Pallet hooks on a robot gripper swing on this shaft, one at each end. Counted from its middle, two pillow-block bearings of 20 mm bore stand at ±190 mm. The hooks are 8 mm thick, begin at ±222 mm and have 16.2 mm square holes. On one shaft of each gripper a lever, 12 mm thick and bored 20 mm, sits 49 mm off the middle and leans 47° from the flats of the hooks' squares. An air cylinder beside it, 70 mm off the middle, pushes it with up to 1.2 kN. It turns the shaft through about 100° with up to 48 N m. A tie rod, 248 mm off the middle on the lever's side, is pinned to the hook there, 68 mm from the shaft's axis, and turns the other shaft. Both shafts should be interchangeable before assembly. That makes 400 a year, for indoor use.

Bright C45 bar of 20 mm already fits the bearings, so the shaft is sawn to 459 mm and ground just 0.05 mm under size, to slide in. Even if one hook takes all 48 N m, the torsion stays near 60 MPa in the thinnest part. The cylinder's push bends the shaft harder, and most when a hook on the other shaft is blocked, as the tie rod then pulls against it with 0.7 kN from beyond the bearing: about 127 N m at the lever, or 333 MPa across the pin hole. With the torsion that makes about 350 MPa. Bright C45 yields at about 400 MPa, and the full push comes only when a hook is blocked, as the cylinder otherwise stops on its own end caps.

The hooks must not slip round, so each end is milled to a 16 mm square. The square is 7.5 mm long against a hook of 8 mm. An M8 screw in the end, with a 24 mm washer that spans the square hole, therefore clamps the hook and does not stop on the shaft, which also takes up the play in the square hole.

The lever is held by a 6 mm cross pin. It carries 2.4 kN on each side, or 85 MPa in shear. Every shaft is first drilled through at 5.8 mm, so one drawing serves both sides. On the shaft that takes the lever, the hole is then reamed to 6 mm, as modelled, with the lever in place.

Nickel plating keeps off rust.

The model, in build123d:

```python
"""Hook shaft."""

import math
from collections import namedtuple
from build123d import *

STOCK = 4
PITCH = {3: 0.5, 4: 0.7, 5: 0.8, 6: 1, 8: 1.25, 10: 1.5, 12: 1.75, 16: 2, 20: 2.5}
TAP_DRILL = {3: 2.5, 4: 3.3, 5: 4.2, 6: 5, 8: 6.8, 10: 8.5, 12: 10.2, 16: 14, 20: 17.5}
DRILL_POINT = 118
LEAD_IN = 0.8
RING_ROOM = 3.75
HOOK_Y = 222
HOOK_T = 8
HOOK_SHAFT_D = 20
HOOK_SQUARE = 16
HOOK_PLAY = 0.05
CYLINDER_Y = -70
ROD_EYE_W = 30
LEVER_LEAN = 47
LEVER_T = 12
LEVER_DOWEL = (6, 40)
X, Y, Z = Vector(1, 0, 0), Vector(0, 1, 0), Vector(0, 0, 1)


def level(z):
    return Plane.XY.offset(z)


def along(at, way):
    """A plane at a point, whose normal points that way."""
    way = Vector(way)
    return Plane(at, x_dir=Y if abs(way.X) > 1e-6 and abs(way.Y) < 1e-6 else X, z_dir=way)


def corners_of(w, h, r=None, at=(0, 0)):
    return [(at[0] + i * w / 2, at[1] + j * h / 2, *([] if r is None else [r])) for i, j in ((-1, -1), (1, -1), (1, 1), (-1, 1))]


def outline(corners, plane=Plane.XY):
    """A sketch of straight lines through corners (u, v) or (u, v, radius)."""
    points, runs = [Vector(*c[:2]) for c in corners], []
    for k, corner in enumerate(corners):
        p, radius = points[k], corner[2] if len(corner) > 2 else 0
        back, on = (points[k - 1] - p).normalized(), (points[(k + 1) % len(points)] - p).normalized()
        half = math.radians(back.get_angle(on)) / 2
        runs.append([p + back * radius / math.tan(half), p + (back + on).normalized() * (radius / math.sin(half) - radius), p + on * radius / math.tan(half)] if radius else [p])
    edges = []
    for run, following in zip(runs, runs[1:] + runs[:1]):
        edges += [Edge.make_three_point_arc(*run)] if len(run) == 3 else []
        edges.append(Edge.make_line(run[-1], following[0]))
    face = Face(Wire(edges))
    return plane * (face if face.normal_at().Z > 0 else -face)


def turned(profile, plane=Plane.XY):
    """A profile of (radius, height) or (radius, height, fillet), revolved about a plane's normal."""
    with BuildPart() as part:
        revolve(outline(profile, Plane(plane.origin, x_dir=plane.x_dir, z_dir=-plane.y_dir)), Axis(plane.origin, plane.z_dir))
    return part.part


def rod(d, z0, z1, plane=Plane.XY, bore=0):
    return turned([(bore / 2, z0), (d / 2, z0), (d / 2, z1), (bore / 2, z1)], plane)


Cut = namedtuple("Cut", "kind plane size depth points cored above beside", defaults=(0, ((0, 0),), 0, 0, 0))
FITS = ("bore", "seat", "ear")


def cutter(cut):
    """The room that one machined feature leaves, about its own origin."""
    if isinstance(cut.size, tuple):
        return Solid.extrude(outline(corners_of(*cut.size)), Z * (STOCK + 1))
    r, slope = cut.size / 2, math.tan(math.radians(90 - DRILL_POINT / 2))
    if cut.kind == "face":
        return rod(cut.size, 0, cut.above or STOCK + 1)
    if cut.kind == "tap":
        core, end = TAP_DRILL[cut.size] / 2, cut.depth + 3 * PITCH[cut.size]
        return turned([(0, 0), (r, 0), (r, -cut.depth), (core, -cut.depth), (core, -end), (0, -end - core * slope)])
    if cut.kind in ("drill", "ream"):
        return turned([(0, cut.above), (r, cut.above), (r, -cut.depth), (0, -cut.depth - r * slope)])
    if cut.kind == "groove":
        return rod(cut.size + 2 * RING_ROOM, -cut.depth, 0, bore=cut.size)
    if cut.kind in FITS:
        return turned([(0, 0), (r + LEAD_IN, 0), (r, -LEAD_IN), (r, -cut.depth), (0, -cut.depth)])
    return rod(cut.size, -cut.depth, cut.above)


def machine(cuts):
    """Cuts the machined features out of the part that is being built."""
    for cut in cuts:
        tool = cutter(cut)
        add([cut.plane.location * Pos(*point) * tool for point in cut.points], mode=Mode.SUBTRACT, clean=False)


LEVER_Y = CYLINDER_Y + (ROD_EYE_W + LEVER_T) / 2
HOOK_SHAFT_HALF = HOOK_Y + HOOK_T - 0.5
SHAFT_CROSS = Plane(Rot(0, 0, -LEVER_LEAN) * along((HOOK_SHAFT_D / 2, 0, LEVER_Y), X).location)  # both shafts are made alike
HOOK_SHAFT_CUTS = [*(Cut("tap", along((0, 0, way * HOOK_SHAFT_HALF), Z * way), 8, 21) for way in (1, -1)), Cut("ream", SHAFT_CROSS, LEVER_DOWEL[0], HOOK_SHAFT_D + 3)]

with BuildPart() as part:
    Cylinder((HOOK_SHAFT_D - HOOK_PLAY) / 2, 2 * HOOK_SHAFT_HALF)
    with BuildSketch(level(HOOK_Y), along((0, 0, -HOOK_Y), -Z)):
        Circle(HOOK_SHAFT_D)
        Rectangle(HOOK_SQUARE, HOOK_SQUARE, mode=Mode.SUBTRACT)
    extrude(amount=HOOK_T, mode=Mode.SUBTRACT)
    machine(HOOK_SHAFT_CUTS)

result = part.part
```
